This panel is one flat of a sixteen-sided asteroid rover's skin and carries two solar cells, 20 mm square. Measured from the panel's centre, seen from outside, the cells sit 10.3 mm above and below, shifted 1 mm to the left. The panel is bonded to a ring at each end, in a space 22.95 mm wide at its back and 42.2 mm high. At the right edge each ring has a lug that fills the outer 5 mm of the height, with its flank about 10.15 mm from the centreline. Halfway up that edge, wires of 0.9 and 0.7 mm pass inward through the seam to the next panel, which gives half the opening. It sees vacuum and -50 to 80 °C, and 32 are needed a year.

The panel has to hold cells, insulate them and carry their connections, so it is a circuit board: FR4, 0.8 mm thick, etched and then routed to shape.

Routing holds about ±0.2 mm. I make the outline 22.6 × 41.7 mm, which leaves a 0.35 mm seam to the next panel and 0.25 mm at each end. No panel then needs filing, and none sets the height between the rings.

Two rebates at the right edge, 1.4 mm wide and 5 mm high, clear the lugs with about 0.25 mm. A round cutter can't leave a sharp inside corner, so a 1 mm relief hole sits in each; it stays 0.4 mm from the cell. A half hole of 0.9 mm radius at mid-height makes the wires' opening with its neighbour. The cells end 0.3 mm inside the left edge and 0.55 mm inside the ends.

The model, in FreeCAD:

```python
"""Left panel."""

import FreeCAD as App
import Part
from FreeCAD import Vector

HEIGHT = 90
WAIST_GAP = 4
PANEL_W, PANEL_T, DECK_T = 22.6, 0.8, 0.8  # the seams of 0.35 between the panels are filled with silicone
PANEL_PLAY = 0.25  # to each lug and at each end, for a routed outline of +-0.2
BAND_H = (HEIGHT - WAIST_GAP) / 2 - DECK_T
PANEL_H = BAND_H - 2 * PANEL_PLAY
STRIP_HOLE = 1.8
LUG_H = 5
REBATE_W = 1.4
PANEL_RELIEF = 1
REBATE_X = PANEL_W / 2 - REBATE_W


def panel_outline():
    """At the right edge, a rebate at each end takes a ring's lug, with play on both sides: no panel's size sets the height between the rings"""
    x, y = PANEL_W / 2, PANEL_H / 2
    rebate_y = y - LUG_H
    hole_r = STRIP_HOLE / 2
    relief_r = PANEL_RELIEF / 2

    def line(x1, y1, x2, y2):
        return Part.LineSegment(Vector(x1, y1, 0), Vector(x2, y2, 0)).toShape()

    def half_circle(cx, cy, r):
        return Part.Arc(Vector(cx, cy - r, 0), Vector(cx - r, cy, 0), Vector(cx, cy + r, 0)).toShape()

    edges = [
        line(-x, -y, REBATE_X, -y),
        line(REBATE_X, -y, REBATE_X, -rebate_y - PANEL_RELIEF),
        half_circle(REBATE_X, -rebate_y - relief_r, relief_r),
        line(REBATE_X, -rebate_y, x, -rebate_y),
        line(x, -rebate_y, x, -hole_r),
        half_circle(x, 0, hole_r),  # half the opening for the two wires
        line(x, hole_r, x, rebate_y),
        line(x, rebate_y, REBATE_X, rebate_y),
        half_circle(REBATE_X, rebate_y + relief_r, relief_r),
        line(REBATE_X, rebate_y + PANEL_RELIEF, REBATE_X, y),
        line(REBATE_X, y, -x, y),
        line(-x, y, -x, -y),
    ]
    return Part.Face(Part.Wire(edges))


panel = panel_outline().extrude(Vector(0, 0, PANEL_T))

result = panel
Part.show(result)
```
